Behind a welding robot's shoulder, this arm holds the coupling where the welding wire's conduit begins its free loop to the feeder.

Datum: the coupling's seat, with v along its axis toward the conduit and u across, seen through the foot plate.
- It bolts to the back of a flat foot plate with three M8, at (u, v) = (−8.7, −138.6), (24.0, −162.6) and (−10.2, −180.4) mm.
- The coupling's axis runs parallel to that plate, 42 mm out from its back face.
- The coupling is live. An insulating bush with a 14 mm spigot and 24 mm flange carries it, with a 24 mm washer and a nut behind.
- The conduit may pull 100 N in any direction, 30 mm beyond the seat.
- Welding spatter and dust; 400 a year.

The coupling's seat stands square to the foot plate, so one strip with one bend does the job: 5 mm S235, laser-cut, folded and powder-coated.

The worst pull is square to the strip. At the first screw it gives 100 N × 169 mm = 16.9 N m. The strip is 60 mm wide there, less a 9 mm hole, which makes about 80 MPa. In 3 mm sheet it would be 220 MPa, close to yield.

The second screw lies 24 mm off the centre line. A 60 mm strip would leave 1.5 mm of metal beside its hole, so the lower end is 8 mm wider on that side and leaves 9.5 mm. The folded tab is 60 × 50 mm, with a 14.3 mm hole for the bush. The bend's inside radius equals the thickness.

The part in OpenSCAD (millimetres):

```openscad
/*
Wire bracket arm, drawn where it stands on the robot: x forward, z up, origin on the floor at the base's turning axis.

The brief's datum, the centre of the coupling's seat, is at (-208.9, 126, 480.2). Its u points 52 degrees and its v 142 degrees from x toward z.
The foot plate's back face is at y = 84.
*/

$fn = 96;

CLEAR_8 = 9;
BRACKET_PAD_Y = 79;
BRACKET_SCREWS = [[-105, 388], [-66, 399], [-73, 361]];
BRACKET_TIP = [-201, 474];
BRACKET_ANGLE = 142;
BRACKET_LENGTH = 186;
BRACKET_WIDTH = 60;
BRACKET_T = 5;
BRACKET_TAB = 50;
COUPLING_AT = 32;
COUPLING_BUSH = [24, 3, 14];  // flange, its thickness, spigot: the welding wire is live, and a bush and a washer keep its coupling off the bracket

half = BRACKET_WIDTH / 2;
t = BRACKET_T;
eps = 0.1;

function arc(r, from, to, centre) =
    let (n = $fn / 4)
    [for (i = [0:n]) let (a = from + (to - from) * i / n) centre + r * [cos(a), sin(a)]];

// The foot plate's outline: all corners rounded but the two at the bend.
module plate_outline(r = 5) {
    difference() {
        offset(r = -r) offset(r = 2 * r) offset(delta = -r)
            polygon([
                [-half, -BRACKET_LENGTH],
                [half + 8, -BRACKET_LENGTH],
                [half + 8, -140],
                [half, -128],
                [half, 2 * r],
                [-half, 2 * r]
            ]);
        translate([-half - 1, 0]) square([BRACKET_WIDTH + 2, 3 * r]);
    }
}

module plate() {
    linear_extrude(t)
        difference() {
            plate_outline();
            for (screw = BRACKET_SCREWS)
                rotate(90 - BRACKET_ANGLE) translate(screw - BRACKET_TIP) circle(d = CLEAR_8);
        }
}

module tab(width, length, r = 3) {
    hull() {
        square([width, length - r]);
        for (u = [r, width - r]) translate([u, length - r]) circle(r);
    }
}

// A quarter turn away from the plate's front, reaching eps into the flats on both sides.
module bend(length, radius) {
    centre = [0, -radius];
    rotate([90, 0, 90])
        linear_extrude(length)
            polygon(concat(
                [[-eps, 0], [-eps, t]],
                arc(radius + t, 90, 0, centre),
                [[radius + t, -radius - eps], [radius, -radius - eps]],
                arc(radius, 0, 90, centre)
            ));
}

module arm() {
    plate();
    translate([-half, 0, 0]) {
        bend(BRACKET_WIDTH, t);
        translate([0, t, -t]) rotate([-90, 0, 0])
            linear_extrude(t)
                difference() {
                    tab(BRACKET_WIDTH, BRACKET_TAB);
                    translate([half, COUPLING_AT]) circle(d = COUPLING_BUSH[2] + 0.3);
                }
    }
}

translate([BRACKET_TIP[0], BRACKET_PAD_Y + 2 * BRACKET_T, BRACKET_TIP[1]])
    rotate([90, 0, 0])
        rotate(BRACKET_ANGLE - 90)
            arm();
```
